Two uprights inside a robot's torso need a brace between them, and the robot's controller needs a place. One piece does both.

Datum: the middle of the circuit board, seen from behind.
- The uprights' inner faces are 262 mm apart. Each has two holes for M4 bolts, 45 mm above and below the datum.
- The board is 200 x 120 mm and faces the rear. Its underside lies 29 mm behind the line of those bolts. It has six M3 holes, at 0 and 95 mm to each side and 55 mm up and down, and needs 6 mm of air beneath it.
- A clip for the 5 mm supply lead sits on the front, held by an M3 screw 20.5 mm to the right and 40 mm up.
- Shoulder drives begin 120 mm above the datum.
- One arm held out to the side loads the frame with 11 N m.
- One a year, indoors.

Bracing asks for a deep web between the uprights, and the board asks for a flat wall, so the tray is an upright channel: 3 mm aluminium 5052-H32, laser cut and folded twice.

The web is 130 mm high, 10 more than the board, and stays clear of the drives above. Its flanges run 36 mm forward, past the bolt line 23 mm ahead of the web's rear face. If one end takes the whole 11 N m, each bolt of the pair carries 11 / 0.09 = 122 N. The arm reaches out to the side, so this force pulls along the bolt and bends the flange, 20 mm from the web. A strip 40 mm wide then sees 122 x 20 / (40 x 3² / 6) = 41 MPa, and the sheet yields at about 160.

The M3 holes for the board and the clip are tapped straight into the web. Three millimetres give six turns of thread, enough for screws that hold only a board and a lead, and no loose nuts are needed behind it. Spacers of 6 mm keep the board's solder side off the metal.

The model, in FreeCAD:

```python
"""Tray. Braces the uprights and carries the controller.

The solid's origin is the middle of the web's rear face, 6 mm ahead of the board's underside. x runs to the rear, y to the right as seen from behind, and z up."""

import FreeCAD as App
import Part
from FreeCAD import Vector

SHOULDER_X = 675
SHOULDER_Y = 216
HOUSING_L = 15
HUB_L = 59
BONE_T = 7
FRAME_T = 5
CRADLE_REACH = 33
TRAY_X, TRAY_Z, TRAY_H, TRAY_T, TRAY_R, TRAY_FLANGE = 698, 1095, 130, 3, 4, 36
SPACER_L = 6
PCB_HOLES = [(x, y) for x in (-95, 0, 95) for y in (-55, 55)]
CLEAR = {2: 2.4, 2.5: 2.9, 3: 3.4, 4: 4.5, 5: 5.5, 6: 6.6}
LEAD_D = 5
P_CLIP_T = 1
P_CLIP_TAB = 5
HUB_REACH = CRADLE_REACH + BONE_T + HUB_L
FRAME_Y = SHOULDER_Y - HUB_REACH + HOUSING_L - 1


def drill(shape, places, d, depth, within):
    """Drills under each place, a point and the way its screw head looks, to depth below it. within: where the piece lies among the places."""
    tools = [Part.makeCylinder(d / 2, depth, point - within, -out) for point, out in places]
    return shape.cut(tools)


def clip_screw(at, d=LEAD_D):
    """The place of the screw of a P-clip for a lead of that diameter."""
    return at + Vector(-2 * P_CLIP_T, -(d / 2 + P_CLIP_TAB), 0), Vector(-1, 0, 0)


BOTH = (-1, 1)


def block(x_min, x_max, y, radius):
    """A block as high as the tray, from -y to y, with its upright rear edges rounded."""
    box = Part.makeBox(x_max - x_min, 2 * y, TRAY_H, Vector(x_min, -y, -TRAY_H / 2))
    edges = [e for e in box.Edges if e.BoundBox.ZLength > TRAY_H / 2 and abs(e.CenterOfMass.x - x_max) < 0.01]
    return box.makeFillet(radius, edges)


TRAY_BOLTS = [(Vector(SHOULDER_X, s * (FRAME_Y + FRAME_T), TRAY_Z + z), Vector(0, s, 0)) for s in BOTH for z in (-45, 45)]
PCB_AT = Vector(TRAY_X + SPACER_L, 0, TRAY_Z)
TRAY_AT = Vector(TRAY_X, 0, TRAY_Z)
TRAY_CLIP = Vector(TRAY_X - TRAY_T, 28, TRAY_Z + 40)

outer = block(-TRAY_FLANGE, 0, FRAME_Y, TRAY_R + TRAY_T)
inner = block(-TRAY_FLANGE - 1, -TRAY_T, FRAME_Y - TRAY_T, TRAY_R)
part = outer.cut(inner)
part = drill(part, TRAY_BOLTS, CLEAR[4], FRAME_T + TRAY_T + 1, within=TRAY_AT)
part = drill(part, [(PCB_AT + Vector(0, x, y), Vector(1, 0, 0)) for x, y in PCB_HOLES], 3, SPACER_L + TRAY_T + 1, within=TRAY_AT)  # M3
part = drill(part, [clip_screw(TRAY_CLIP)], 3, 2 * P_CLIP_T + TRAY_T + 1, within=TRAY_AT)  # M3

result = part
Part.show(result)
```
